A seabed crawler's welded frame has four upper cross rails, and one design should serve all four places; that makes eight a year. Each fits between two 25 mm square posts whose facing sides are 390 mm apart. Measured from the rail's middle, two lengthwise bearers are welded under it at ±119 mm. M5 screws enter level from outside at ±77, ±153 and ±187 mm to hold the float boxes, and from below at ±165 mm for a housing; no hand reaches a nut behind these. At 0 and ±27 mm, M5 bolts pass right through for a tether block, which pulls level with up to 700 N near the middle. The frame floods with sea water on every dive and must drain.

The rail has to match the posts and weld to them, so I saw it from 25 × 2 mm square 6063 tube, 390 mm long. Bolts would crush a bare tube, so every bolt hole that is used takes a welded sleeve that bears on the far wall: the near wall is drilled 8.2 mm for plain sleeves at the middle, and 10.2 mm for tapped ones where no nut can be reached. The far wall gets only a 5.5 mm screw hole.

The tether sets the stress. Between the bearers, 700 N × 238 mm / 4 = 42 N m. Less the holes, about 1,000 mm³ of section modulus is left, which gives 42 MPa; 6063 keeps about 65 MPa beside a weld. Two 4.5 mm holes in the lower wall, at ±60 mm, let the water out. With every hole pattern in one rail, four places need one drawing.

The part in OpenSCAD (millimetres):

```openscad
// Upper cross rail. Its y points under the floats.

$fn = 96;
eps = 0.01;

function row(count, pitch, middle = 0) =
    [for (k = [0 : count - 1]) middle + (k - (count - 1) / 2) * pitch];

function both(values) = [for (v = values, side = [-1, 1]) side * v];

CLEAR = 5.5;  // M5
FRAME_W = 440;
TUBE = 25;
TUBE_WALL = 2;
RIG_HOLE = 4.5;  // the two drain holes
SLEEVE_D = 8;  // the welded sleeve through which a bolt clamps a tube
TAPPED_SLEEVE_D = 10;
SLEEVE_PLAY = 0.2;
RAIL_DRAINS = both([60]);
FLOAT_BOLT_X = 77;
TAB_X = 170;
TAB_BOLTS = both([17]);
ANCHOR_BOLTS = row(3, 27);
BRACKET_BOLT_X = 165;

// Turns about x that bring the top face to each side
Y = -90;
MINUS_Y = 90;
Z = 0;
MINUS_Z = 180;

// A hole that runs down from the origin.
module drill(diameter, depth) {
    translate([0, 0, -depth])
        cylinder(d = diameter, h = depth + eps);
}

module tube_section(size = TUBE, wall = TUBE_WALL) {
    difference() {
        square(size, center = true);
        square(size - 2 * wall, center = true);
    }
}

// Places on one side of the frame tube.
module across(xs, side) {
    for (x = xs)
        translate([x, 0, 0])
            rotate([side, 0, 0])
                translate([0, 0, TUBE / 2])
                    children();
}

// Bolt holes through a frame tube; on this side they take a sleeve, which bears on the far wall. Its seam is dressed flush.
module sleeved(xs, side, tapped = false) {
    across(xs, side) {
        drill(CLEAR, TUBE + eps);
        drill((tapped ? TAPPED_SLEEVE_D : SLEEVE_D) + SLEEVE_PLAY, TUBE / 2);
    }
}

difference() {
    rotate([90, 0, 90])
        linear_extrude(height = FRAME_W - 2 * TUBE, center = true)
            tube_section();

    sleeved(both(concat([FLOAT_BOLT_X], [for (u = TAB_BOLTS) TAB_X + u])), Y, tapped = true);
    sleeved(ANCHOR_BOLTS, MINUS_Y);
    sleeved(both([BRACKET_BOLT_X]), Z, tapped = true);
    across(RAIL_DRAINS, MINUS_Z) drill(RIG_HOLE, TUBE_WALL + eps);
}
```
